- In the end cap of a roller guide, two half turns cross at 90°, one over the other. This piece separates them.
- Datum: the steel block's end face, and the axis square to it through the crossing.
- Both turns: mean radius 9.75 mm, passage 5.3 mm high and 9.05 mm wide, for 5 × 8.8 mm rollers with 0.7 mm chamfers. The lower turn's centre lies 0.7 mm behind the face, the upper one's 6.2 mm in front.
- The lower rollers run under the piece, the upper ones over its back.
- A guide for the inside of the lower turn is held in the piece's foot by two lugs, 3 mm wide, 2.5 mm high and 11.4 mm over both.
- The cap's pocket grips the piece, which must hold the rollers in before the cap is fitted.
- 80,000 a year, in grease.

Two running surfaces on one small piece call for moulding, in acetal for low friction.

The back follows the upper turn's inside, a radius of 7.1 mm, and stands 13.3 mm above the face. The tunnel for the lower turn reaches 11.7 mm, which leaves 1.6 mm of roof at the crossing. The tunnel's corners are bevelled, as the rollers' chamfers allow. Square corners would come within 0.1 mm of the back; bevelled ones leave about 0.5 mm.

The back is 12.8 mm wide, so the upper rollers bear on it over their full contact length. The piece's four corners are cut off to a square of 16.2 mm, set at 45° to the turns. These faces touch no roller, so the pocket can grip them, with 0.03 mm of interference a side. The gate sits there too. On a plain face its scar would stand out further than that and push the piece askew, so one face has a recess for it, 1.5 mm wide and high and 0.3 mm deep. The recess is open to the foot, so it draws with the core.

Notches of 2.94 mm in the foot pinch the inner guide's 3 mm lugs. The tunnel opens at the foot, so the core draws straight out.

CAD program (FreeCAD, mm):

```python
"""Cross guide."""

import math

import FreeCAD as App
import Part
from FreeCAD import Vector

DRAFT = 0.5
GRIP = 0.03  # interference a side of the turn guides, which stay in a filled cap
ROOT2 = math.sqrt(2)
ROLLER_D, ROLLER_L, ROLLER_CHAMFER = 5, 8.8, 0.7
END_PLAY = 0.25
PLAY = 0.3
TURN_R, DEEP, SHALLOW, TURN_FLAT = 9.75, 6.2, -0.7, 0.2  # the turns' radius, and their centres beyond the body's ends
CONTACT_L = ROLLER_L - 2 * ROLLER_CHAMFER
PASSAGE_W, PASSAGE_H = ROLLER_L + END_PLAY, ROLLER_D + PLAY
CORNER = (CONTACT_L + ROLLER_D) / 2 / ROOT2  # from a roller's centre to its chamfers
PASSAGE_CORNER = CORNER + END_PLAY / 2
TURN_IN = TURN_R - PASSAGE_H / 2
NOSE = 8.1  # from the axis to the faces of the four cut corners
LUG_W, LUG_SPAN, LUG_H = 3, 11.4, 2.5
GATE_W, GATE_DEPTH = 1.5, 0.3  # recess, as high as wide, that keeps the gate's scar off the pocket
CAP_L = 20

SLOPE = math.tan(math.radians(DRAFT))


def turn(centre, grow, width, corner=0):
    """What lies within a turn's centre line, grown by so much, and so wide at its apex; the shallow turn spans x, the deep one y."""
    radius = TURN_R + grow
    top = centre + radius
    spread = (top - SHALLOW) * SLOPE  # what the draft adds to each end at the foot
    depth = width / 2 + spread

    # Half of the side view: drafted flank, rounded shoulder, narrow flat on top
    bend = radius - TURN_FLAT
    angle = math.radians(DRAFT)
    tangent = bend * math.tan((math.pi / 2 - angle) / 2)
    shoulder = radius - spread
    middle = (math.pi / 2 + angle) / 2
    half = [
        (radius, SHALLOW),
        (shoulder + tangent * math.sin(angle), top - tangent * math.cos(angle)),
        (shoulder - tangent + bend * math.cos(middle), top - bend + bend * math.sin(middle)),
        (shoulder - tangent, top),
    ]
    r0, r1, r2, r3 = [Vector(x, -depth, z) for x, z in half]
    l0, l1, l2, l3 = [Vector(-x, -depth, z) for x, z in half]
    side = Part.Wire([
        Part.LineSegment(l0, r0).toShape(),
        Part.LineSegment(r0, r1).toShape(),
        Part.Arc(r1, r2, r3).toShape(),
        Part.LineSegment(r3, l3).toShape(),
        Part.Arc(l3, l2, l1).toShape(),
        Part.LineSegment(l1, l0).toShape(),
    ])
    arch = Part.Face(side).extrude(Vector(0, 2 * depth, 0))
    if corner:
        edges = [e for e in arch.Edges
                 if abs(abs(e.CenterOfMass.y) - depth) < 1e-5 and e.CenterOfMass.z > SHALLOW + 0.01]
        arch = arch.makeChamfer(corner + spread, edges)

    # Drafted ends, true to width at the apex, and the foot at z = 0
    x = -radius - 1
    foot, head = width / 2 + top * SLOPE, width / 2 - SLOPE
    ends = Part.makePolygon([
        Vector(x, -foot, 0),
        Vector(x, foot, 0),
        Vector(x, head, top + 1),
        Vector(x, -head, top + 1),
        Vector(x, -foot, 0),
    ])
    arch = arch.common(Part.Face(ends).extrude(Vector(-2 * x, 0, 0)))
    return arch.rotated(Vector(0, 0, 0), Vector(0, 0, 1), 90 if centre == DEEP else 0)


def turn_passage(centre):
    """What lies within a turn's outer wall; its corners are bevelled to suit the rollers' chamfers."""
    return turn(centre, PASSAGE_H / 2, PASSAGE_W, (PASSAGE_W + PASSAGE_H) / 2 - PASSAGE_CORNER * ROOT2)


def saddle(grow):
    """The cross guide's outside: the deep turn runs over its back, and the cap grips its sides and shoulders."""
    back = turn(DEEP, grow - PASSAGE_H / 2, 2 * (TURN_IN - ROLLER_CHAMFER + grow))
    squares = []
    for z in (0, CAP_L):
        r = (NOSE + grow - z * SLOPE) * ROOT2
        squares.append(Part.makePolygon([
            Vector(r, 0, z), Vector(0, r, z), Vector(-r, 0, z), Vector(0, -r, z), Vector(r, 0, z),
        ]))
    return back.common(Part.makeLoft(squares, True, True))


outside, tunnel = saddle(0), turn_passage(SHALLOW)
lug_w = LUG_W - 2 * GRIP
lug = Part.makeBox(lug_w, LUG_SPAN, 2 * LUG_H, Vector(-lug_w / 2, -LUG_SPAN / 2, -LUG_H))
# In the middle of a cut corner, which lies off the diagonal because the back is narrower than it is long
gate = Part.makeBox(2 * GATE_DEPTH, GATE_W, 2 * GATE_W,
                    Vector(NOSE - GATE_DEPTH, ROLLER_CHAMFER / ROOT2 - GATE_W / 2, -GATE_W))
gate = gate.rotated(Vector(0, 0, 0), Vector(0, 0, 1), 45)
guide = outside.cut(tunnel).cut(lug).cut(gate).removeSplitter()

result = guide
Part.show(result)
```
